- Closes the top of the first half of a rover's forearm, which is a box of plates, and carries a cooling fan.
- Datum: x from the elbow axis, y from the forearm's middle. The plate lies on the side plates' upper edges.
- Side plates: 4.76 thick, inner faces at y = ±40, edges straight from x = 23 to 264. M3 threads in the edges at x = 76, 138, 204 and 256.
- Fan on top, centred at x = 100: 60 square, 25 high, screw holes on a 50 mm square.
- The forearm's second half rolls past from x = 265 on.
- The box carries 22 N m of twist. Sun, dust and shaking.
- One a year.

A box resists twist only while all four walls carry shear, so apart from the fan's opening this plate is left whole.

The 22 N m makes a shear flow of 22,000 / (2 × 85 × 83) = 1.6 N/mm. Over the 180 mm between the end screws that is about 280 N per edge, or 70 N for each of four M3 screws. A sheet of 3.04 mm 6061 is ample, and it gives the fan's screws six turns of thread. It is laser-cut, then drilled and tapped in a jig, and anodised.

The plate runs from x = 62 to 264, which leaves 1 mm to the rolling half. It is 90.7 mm wide and stands 0.6 mm over each side plate.

The fan blows through a 56 mm hole. Beside it 35 mm of plate width remains to carry the shear.

CAD program (build123d, mm):

```python
"""Forearm root top."""

import math
from dataclasses import dataclass, replace
from functools import cache
from build123d import *

T3 = 3.04
T5 = 4.76
T8 = 7.94
CAP = "Cap screw"
BUTTON = "Button screw"
SUNK = "Countersunk screw"
TAPPING = "Tapping screw"
DOWEL = "Dowel"
PITCH = {2.5: 0.45, 3: 0.5, 4: 0.7, 5: 0.8, 6: 1.0}
CLEARANCE = {2.5: 2.9, 2.9: 3.3, 3: 3.4, 3.5: 3.9, 4: 4.5, 5: 5.5, 6: 6.6}
SUNK_HEAD = 2.24  # ISO 10642: head over thread diameter
Z = Vector(0, 0, 1)
HERE = Location()
CUT = Mode.SUBTRACT
BOTH = (-1, 1)
ON_BASE = (Align.CENTER, Align.CENTER, Align.MIN)


def facing(point, normal, x_dir=None):
    """A place whose z axis is the normal."""
    return Plane(origin=point, z_dir=normal, x_dir=x_dir).location


def square_of(dx, dy, z=0.0, x=0.0, y=0.0):
    return [(x + i * dx / 2, y + j * dy / 2, z) for i in BOTH for j in BOTH]


def mirrored_y(*half):
    return [*half, *((c[0], -c[1], *c[2:]) for c in reversed(half) if c[1])]


def outline(*corners, chamfered=False):
    """A face through corners (x, y) or (x, y, size); the size rounds or chamfers that corner."""
    if sum(a[0] * b[1] - a[1] * b[0] for a, b in zip(corners, corners[1:] + corners[:1])) < 0:
        corners = corners[::-1]
    points, turns, edges = [Vector(c[0], c[1]) for c in corners], [], []
    for k, (point, corner) in enumerate(zip(points, corners)):
        size = corner[2] if len(corner) > 2 else 0
        back, ahead = (points[k - 1] - point).normalized(), (points[(k + 1) % len(points)] - point).normalized()
        reach = size if chamfered or not size else size / math.tan(math.radians(back.get_angle(ahead)) / 2)
        turns.append((point + back * reach, point + ahead * reach, -back))
    for (start, end, heading), (following, _, _) in zip(turns, turns[1:] + turns[:1]):
        if (end - start).length > 1e-6:
            edges.append(Edge.make_line(start, end) if chamfered else Edge.make_tangent_arc(start, heading, end))
        if (following - end).length > 1e-6:
            edges.append(Edge.make_line(end, following))
    return Face(Wire(edges))


def barrel(d, z0, z1, *places, mode=Mode.ADD):
    """A cylinder along the z axis of each place."""
    with Locations(*(places or [HERE])), Locations((0, 0, z0)):
        Cylinder(d / 2, z1 - z0, align=ON_BASE, mode=mode)


def lattice(zone, struts, width, corner=1.6):
    """The windows that struts, mirrored about the x axis, leave in a zone."""
    with BuildSketch(mode=Mode.PRIVATE) as windows:
        add(zone)
        for (x0, y0), (x1, y1) in struts:
            for s in BOTH if x0 != x1 else (1,):
                SlotCenterPoint(((x0 + x1) / 2, s * (y0 + y1) / 2), (x1, s * y1), width, mode=CUT)
    cores = [face.outer_wire().offset_2d(-corner, Kind.INTERSECTION) for face in windows.faces() if face.area > 5 * corner * face.outer_wire().length / 4]
    return [Face(core.offset_2d(corner)) for core in cores]


@dataclass(frozen=True)
class Bolts:
    """Like screws or dowels: each place is the middle of a head's bearing face, with z pointing out of the work."""

    kind: str
    d: float
    length: float
    grip: float
    places: tuple
    tensile: bool = False

    @property
    def name(self):
        """The rover shakes, so every machine screw is coated with medium thread lock."""
        if self.kind in (TAPPING, DOWEL):
            return f"{self.kind} {self.d:g}x{self.length:g}"
        grade = (" 12.9" if self.kind == CAP else " 10.9") if self.tensile else ""
        return f"{self.kind} M{self.d:g}x{self.length:g}{grade}, thread lock"

    @property
    def high_tensile(self):
        """Plated alloy steel in place of stainless, for flanges that carry torque by friction."""
        return replace(self, tensile=True)

    def beyond(self, gap=0.0):
        """The places on the far side of the grip, with z pointing on along the screws."""
        return [place * Pos(0, 0, -self.grip - gap) * Rot(180, 0, 0) for place in self.places]

    def at(self, seat):
        return replace(self, places=tuple(seat * place for place in self.places))

    def seen_from(self, seat):
        return self.at(seat.inverse()).places


def bolts(kind, d, length, grip, out, points, both=False):
    """both: the same again on the other side, mirrored along out."""
    places = [facing(point, out) for point in points]
    if both:
        places += [facing(Vector(point) - out * 2 * out.dot(Vector(point)), -out) for point in points]
    return Bolts(kind, d, length, grip, tuple(places))


def clearance_holes(*patterns, seat=HERE, sunk=True):
    for b in patterns:
        barrel(CLEARANCE[b.d], -b.grip, 0.5, *b.seen_from(seat), mode=CUT)
        if b.kind == SUNK and sunk:
            head = SUNK_HEAD * b.d / 2 + 0.05
            with Locations(*b.seen_from(seat)):
                Cone(0, head, head, align=(Align.CENTER, Align.CENTER, Align.MAX), mode=CUT)


def tapped_holes(*patterns, seat=HERE, through=0.0):
    """Blind: the thread runs 1 past the screw's tip, the tap drill three pitches further. through: the wall's thickness."""
    for b in patterns:
        barrel(b.d, -b.grip - through - 0.5 if through else -b.length - 1, 0.5 - b.grip, *b.seen_from(seat), mode=CUT)
        if not through:
            barrel(round(b.d - PITCH[b.d], 2), -b.length - 1 - 3 * PITCH[b.d], -b.length, *b.seen_from(seat), mode=CUT)


FAN_DEPTH = 25
FAN_HOLES = {60: 50, 80: 71.5}  # the standard hole squares of 60 and 80 mm fans
OUTPUT = 9
FOREARM_SEAM = 265
NARROW = 40
FORE_DEEP = 40
STRUT_WIDE = 7


def edge_bolts(half_width, z, xs):
    """Through a top or bottom plate into the edges of both side plates."""
    up = math.copysign(1, z)
    return bolts(BUTTON, 3, 8, T3, Z * up, [(x, s * (half_width + T5 / 2), z + up * T3) for x in xs for s in BOTH])


def skin_seat(z):
    return Pos(0, 0, z if z > 0 else z - T3)


def fan_bolts(seat):
    return bolts(BUTTON, 3, 30, FAN_DEPTH, Z, square_of(FAN_HOLES[60], FAN_HOLES[60], FAN_DEPTH)).at(seat)


J4_X = FOREARM_SEAM - OUTPUT
ROOT_SKIN_BOLTS = [edge_bolts(NARROW, s * FORE_DEEP, (76, 138, 204, 256)) for s in (1, -1)]
ROOT_FAN_SEAT = Pos(100, 0, FORE_DEEP + T3)


def skin(start, end, half_width, bays=()):
    """A link's top or bottom plate; each bay (from, to) is opened to a cross."""
    inside = half_width - 5
    with BuildSketch(mode=Mode.PRIVATE) as plate:
        add(outline(*mirrored_y((start, half_width + T5 + 0.6, 2), (end, half_width + T5 + 0.6, 2))))
        for a, b in bays:
            add(lattice(outline(*mirrored_y((a, inside), (b, inside))), [((a, inside), (b, -inside))], STRUT_WIDE), mode=CUT)
    extrude(plate.sketch, T3)


def fan_opening(seat, plate):
    barrel(56, -10, 10, plate.inverse() * seat, mode=CUT)
    tapped_holes(fan_bolts(seat), seat=plate, through=T5)


@cache
def make_forearm_root_top():
    with BuildPart() as part:
        skin(62, J4_X + T8, NARROW)
        fan_opening(ROOT_FAN_SEAT, skin_seat(FORE_DEEP))
        clearance_holes(ROOT_SKIN_BOLTS[0], seat=skin_seat(FORE_DEEP))
    return part.part


result = make_forearm_root_top()
```
